- Closes the top of a clean-room carriage over a moving steel strip and keeps hands off it.
- Datum: carriage centre; depths are measured down from the load pads' top.
- Pads: two, each 19 wide and 140 long, outer faces at x ±77. Inside each, a ledge 2.2 down, from x 56.5 to 58.
- Two roller shafts, 151.6 long, with M4 in their ends, at y ±93, 16 down.
- Strip: arches to 4.4 down at the middle; leaves flat under both ends, 23.4 down.
- Beside the strip, the body's fixed side covers lie 23 down and reach out past x ±77.
- A strip clamp, 3 high, comes within 116 of the centre at the last end of travel.
- A wiper, 110 wide and 18 high, is bonded inside each end.
- The load plate lies on the pads and must not touch the cover.
- Wiped with alcohol. 600 a year.

A moulded hood would need a costly tool for 600 pieces. A tray of 1.2 mm 5052 is laser-cut, folded down on four sides and anodised.

It is 230 long, so it stays 1 short of the strip clamp even in the last overrun. Its roof lies 1 below the pads, clear of the load plate, and its underside 2.2 below them, still above the strip's arch. The roof rests on the ledges along both pads, so a hand leaning between the pads loads those and not the screws.

Notches with 0.4 of play let the pads through. What remains of the sides are four short flanges, and each takes one M4 screw into a roller shaft's end. The shafts are just as long as the space between the flanges, so tightening doesn't bend them.

The end walls are plain and end 1.4 above the strip; they and the side flanges pass 1 above the body's side covers. They give the wipers a flat face for bonding. The upright corners are rounded after folding.

The part in OpenSCAD (millimetres):

```openscad
// Carriage cover. Its roof's outer face lies on z = 0, 1 below the pads' top.
// HOOD_Z and ROLLER_Z are heights above the module's mounting face, which lies 107 below the pads' top.

$fn = 96;

CLEAR = [[3, 3.4], [4, 4.5], [5, 5.5], [6, 6.6]];
ROD_M = 4;
SEAM = 0.2;
CARRIAGE_W = 154;
CARRIAGE_L = 230;
PAD_W = 19;
PAD_L = 140;
HOOD_Z = [85, 106];
HOOD_PLAY = 0.4;
HOOD_T = 1.2;  // it carries a leaning hand from ledge to ledge, clear of the strip
HOOD_CORNER_R = HOOD_T + SEAM;  // its upright corners
ROLLER_Y = 93;
ROLLER_Z = 91;
SIDES = [-1, 1];
eps = 0.01;

// Quarter bend about the origin, run on by t into the sheet and into the flange.
module bend_profile(t) {
    intersection() {
        difference() {
            circle(2 * t);
            circle(t);
        }
        square(2 * t);
    }
    translate([-t, t]) square(t);
    translate([t, -t]) square(t);
}

// Sheet with four flanges folded down at an inner radius of t; its outer face lies on z = 0.
module tray(length, width, depth, t, corner_r) {
    bend = 2 * t;
    difference() {
        union() {
            translate([bend - length / 2, bend - width / 2, -t])
                cube([length - 2 * bend, width - 2 * bend, t]);
            for (turn = [0, 90, 180, 270]) {
                across = turn % 180 != 0;
                reach = across ? width : length;
                span = across ? length : width;
                short = across ? 0 : t + SEAM;  // one flange laps the other's edge
                rotate([0, 0, turn]) translate([reach / 2 - bend, 0, -bend]) rotate([90, 0, 0]) {
                    linear_extrude(span - 2 * bend, center = true)
                        bend_profile(t);
                    linear_extrude(span - 2 * short, center = true)
                        translate([bend - t, bend - depth]) square([t, depth - bend]);
                }
            }
        }
        // the upright corners are rounded after folding
        for (x = [0, 1], y = [0, 1])
            mirror([x, 0, 0]) mirror([0, y, 0])
                translate([length / 2 - corner_r, width / 2 - corner_r, -depth - eps])
                    linear_extrude(depth + 2 * eps)
                        difference() {
                            square(corner_r + eps);
                            circle(corner_r);
                        }
    }
}

depth = HOOD_Z[1] - HOOD_Z[0];
notch = [2 * (PAD_W + HOOD_PLAY), PAD_L + 2 * HOOD_PLAY, depth + 2 * eps];

difference() {
    tray(CARRIAGE_W, CARRIAGE_L, depth, HOOD_T, HOOD_CORNER_R);  // a seam and a bend relief at each corner
    for (s = SIDES)  // notches round the pads
        translate([s * CARRIAGE_W / 2, 0, -depth / 2])
            cube(notch, center = true);
    for (e = SIDES)
        translate([0, e * ROLLER_Y, ROLLER_Z - HOOD_Z[1]])
            rotate([0, 90, 0])
                cylinder(d = lookup(ROD_M, CLEAR), h = CARRIAGE_W + 2 * eps, center = true);
}
```
